The dry box of a pool cleaner holds its battery and motors. This seal lies between box and cover.

- It lies in a groove 3.9 mm wide and 2.3 mm deep. The groove's middle line is a rectangle of 249 x 83.3 mm with corners of 11.5 mm radius.
- The cover's flange is flat underneath and screws down on to the box's face, which stops it.
- Outside pressure reaches 0.3 bar at 3 m depth. Inside, a vent opens at 0.35 bar.
- It must seal again after the box has been opened for a new battery.
- Chlorinated water, and warmth from the motors.
- Quantity: 200,000 a year.

With the cover resting on the box's face, the groove's depth alone sets the squeeze. A round cord of 3 mm is pressed to 2.3 mm, or by 23%. That is firm enough for 0.3 bar from outside and 0.35 bar from inside, and gentle enough for plastic flanges. The cord's section is 7.1 mm² in a groove of 9.0 mm², so it fills 79% and has room to spread.

Silicone keeps its spring in warmth and recovers when the cover comes off. The ring is moulded whole to the groove's path, with its rounded corners. A cut and glued cord would have a joint to leak, and would have to be coaxed into the corners. The mould parts at the cord's mid-height, so its flash lies at the sides and never on the two lines that seal.

The model, in FreeCAD:

```python
"""Box gasket."""

import math
import FreeCAD as App
import Part
from FreeCAD import Vector

BOX_X = 121
BOX_Y = (108.6, 184.9)
BOX_R = 8
CORD = 3
GROOVE_OUT = 3.5


def outline(x0, x1, y0, y1, radius, grow=0.0):
    """A closed wire round a rectangle with rounded corners, grown outward."""
    r = radius + grow
    centres = [
        Vector(x0 + radius, y0 + radius, 0),
        Vector(x1 - radius, y0 + radius, 0),
        Vector(x1 - radius, y1 - radius, 0),
        Vector(x0 + radius, y1 - radius, 0),
    ]
    turns = []
    for k, centre in enumerate(centres):
        angles = [math.radians(180 + 90 * k + a) for a in (0, 45, 90)]
        turns.append([centre + Vector(r * math.cos(a), r * math.sin(a), 0) for a in angles])
    edges = []
    for (start, middle, end), following in zip(turns, turns[1:] + turns[:1]):
        edges.append(Part.Arc(start, middle, end).toShape())
        edges.append(Part.LineSegment(end, following[0]).toShape())
    return Part.Wire(edges)


path = outline(-BOX_X, BOX_X, *BOX_Y, BOX_R, GROOVE_OUT)

# The cord's section stands at the start of the first corner, square to the path
start = Vector(-BOX_X - GROOVE_OUT, BOX_Y[0] + BOX_R, 0)
section = Part.Wire([Part.Circle(start, Vector(0, -1, 0), CORD / 2).toShape()])
gasket = path.makePipeShell([section], True, False)

result = gasket
Part.show(result)
```
